Behind a 40 mm square servo motor sits an optical encoder that needs a cover against dust and water jets. Measure from the shaft axis and the joint with the rear bracket. The bracket offers a 33.46 mm spigot, 3 mm long, an O-ring of 33.5 x 1 mm round its root and four M2 threads at (±10.3, ±17.6). Screw heads in all four corners, on a 46 mm circle, must stay reachable. Inside, a 31.6 mm board lies 9.7 to 10.7 mm back and may shift 0.3 mm sideways; its wiring reaches 17.2 mm back. On the -x side a cable block's gasket seals 19.5 mm from the axis, 1.1 to 18.9 mm back. Its two M2 screws are 13.6 mm back and 7.8 mm either side of the middle, and enter 2.4 mm. A plug 8.6 by 3.7 mm must pass through under the block, where the gasket is open 8.4 to 15.8 mm back and 4.8 mm either side of the middle. The cable may be pulled with 50 N. The cover may reach 25 mm back. Make 20,000 a year.

The cover needs a closed cup, a screw flange and a thick flat on one side, which a die casting in A380 gives in one piece. The barrel is 36.4 mm across with walls of 1.7 to 1.9 mm, but 1.45 mm where the turned seat ends at the back of the flange, and the whole is 19 mm long. The cavity tapers by 1.5° and still leaves about 0.16 mm round the board at its furthest shift.

The mouth is turned: a 33.5 mm seat for the spigot and a recess 0.75 mm deep that squeezes the 1 mm O-ring by a quarter. The four screws lie outside the ring, so their holes need no seal. All four flange corners are relieved for the neighbouring screws.

The cable pad is milled flat together with the flange edge, so the gasket crosses no step. The cover's rounded end leaves about the last 0.5 mm of the gasket without support. Its window is 9.6 by 7.4 mm. The block's threads are blind, 3.6 mm deep, with about 1.1 mm of metal left behind them to keep water out.

CAD program (CadQuery, mm):

```python
"""Encoder cover. The joint with the rear bracket is z = 0, and the cover reaches back toward -z.

Names that end in _Z, and the block's z, are stations from the motor's mounting face, 41 mm ahead of that joint.
"""

import math
import cadquery as cq

FLANGE = 40
BOLT_CIRCLE = 46
RELIEF_R = 3.7  # room for an M4 cap head
RELIEF_EDGE_R = 2.2
DRAFT = 1
STOCK = 0.4  # machining stock on castings
M2_CLEAR = 2.4
FRONT_L = 7.5
FRAME_L = 24
REAR_L = 9.5
COVER_SPIGOT_D, COVER_SPIGOT_H = 33.5, 3
COVER_L, COVER_D, COVER_FLANGE_T, COVER_EDGE_R = 19, 36.4, 3.3, 1.2
COVER_WALL = 1.7
COVER_SCREW_X = 10.3
COVER_SCREW_Y = 17.6
PAD_W, PAD_X, PAD_R = 24.4, 19.5, 2
COVER_WINDOW_W, COVER_WINDOW_L, COVER_WINDOW_R, COVER_WINDOW_Z = 9.6, 7.4, 1.6, -53.1
ORING_GROOVE_W = 1.35
ORING_GROOVE_H = 0.75
BLOCK_SCREW_Y = 7.8
BLOCK_THREAD = 3.6  # blind, so no water passes the gasket along a screw
ENCODER_BLOCK = dict(z=-54.6, face=PAD_X)
FRAME_Z = -FRONT_L
REAR_Z = FRAME_Z - FRAME_L
COVER_Z = REAR_Z - REAR_L


def lean(depth, angle=DRAFT):
    return depth * math.tan(math.radians(angle))


COVER_POINTS = [(i * COVER_SCREW_X, j * COVER_SCREW_Y) for i, j in ((1, 1), (-1, 1), (-1, -1), (1, -1))]


def half_section(points):
    """An outline of (radius, z), revolved about z."""
    return cq.Workplane("XZ").polyline(points).close().revolve(360, (0, 0, 0), (0, 1, 0))


def housing_section():
    """The square housing section, with the corners relieved for a screw head."""
    wall = BOLT_CIRCLE / 2 * math.cos(math.radians(45)) - RELIEF_R
    return (
        cq.Sketch()
        .rect(FLANGE, 2 * wall)
        .rect(2 * wall, FLANGE)
        .clean()
        .vertices("not (<X or >X or <Y or >Y)")
        .fillet(RELIEF_R)
        .reset()
        .vertices("<X or >X or <Y or >Y")
        .fillet(RELIEF_EDGE_R)
        .reset()
    )


def cover_form():
    """The outside of the cover's die casting, parted at its mouth."""
    pad_face = -FLANGE / 2 + lean(COVER_FLANGE_T + STOCK)
    barrel = (
        cq.Sketch()
        .circle(COVER_D / 2)
        .push([(pad_face + FLANGE / 4, 0)])
        .rect(FLANGE / 2, PAD_W)
        .reset()
        .clean()
        .vertices(cq.selectors.BoxSelector((-FLANGE, -FLANGE, -1), (0, FLANGE, 1)))
        .fillet(PAD_R)
        .reset()
    )
    form = (
        cq.Workplane("XY")
        .workplane(offset=COVER_FLANGE_T, invert=True)
        .placeSketch(barrel)
        .extrude(COVER_L - COVER_FLANGE_T, taper=DRAFT)
        .faces("<Z")
        .edges()
        .fillet(COVER_EDGE_R)
    )
    flange = (
        cq.Workplane("XY")
        .workplane(offset=-STOCK, invert=True)
        .placeSketch(housing_section())
        .extrude(COVER_FLANGE_T + STOCK, taper=DRAFT)
    )
    return form.union(flange)


def cover_casting():
    mouth, floor = COVER_D / 2 - COVER_WALL + 0.05, COVER_WALL - COVER_L
    cavity = (
        half_section([(0, STOCK), (mouth, STOCK), (mouth - lean(STOCK - floor, 1.5 * DRAFT), floor), (0, floor)])
        .faces("<Z")
        .edges()
        .fillet(1)
    )
    return cover_form().cut(cavity)


def cover_mouth():
    """(radius, z) of the O-ring recess and the seat for the rear bracket's spigot."""
    seat, groove, depth = COVER_SPIGOT_D / 2, COVER_SPIGOT_D / 2 + ORING_GROOVE_W, -COVER_SPIGOT_H - 0.3
    return [(groove, 0), (groove, -ORING_GROOVE_H), (seat, -ORING_GROOVE_H), (seat, depth), (seat - 0.6, depth - 0.6)]


casting, mouth = cover_casting(), cover_mouth()

# machined flat at the joint and at the pad
machined = cq.Workplane("XY", origin=(-PAD_X, 0, -FLANGE)).box(
    2 * FLANGE, 2 * FLANGE, FLANGE, centered=(False, True, False)
)
window = (
    cq.Workplane("YZ", origin=(-PAD_X, 0, COVER_WINDOW_Z - COVER_Z))
    .rect(COVER_WINDOW_W, COVER_WINDOW_L)
    .extrude(5)
    .edges("|X")
    .fillet(COVER_WINDOW_R)
)
block_screws = (
    cq.Workplane("YZ", origin=(-ENCODER_BLOCK["face"], 0, ENCODER_BLOCK["z"] - COVER_Z))
    .pushPoints([(-BLOCK_SCREW_Y, 0), (BLOCK_SCREW_Y, 0)])
    .circle(2 / 2)
    .extrude(BLOCK_THREAD)  # M2, blind
)

cover = (
    casting.intersect(machined)
    .cut(half_section([(0, 0), *mouth, (0, mouth[-1][1])]))
    .copyWorkplane(cq.Workplane("XY"))
    .pushPoints(COVER_POINTS)
    .hole(M2_CLEAR, COVER_FLANGE_T)
    .cut(window)
    .cut(block_screws)
)

result = cover
```
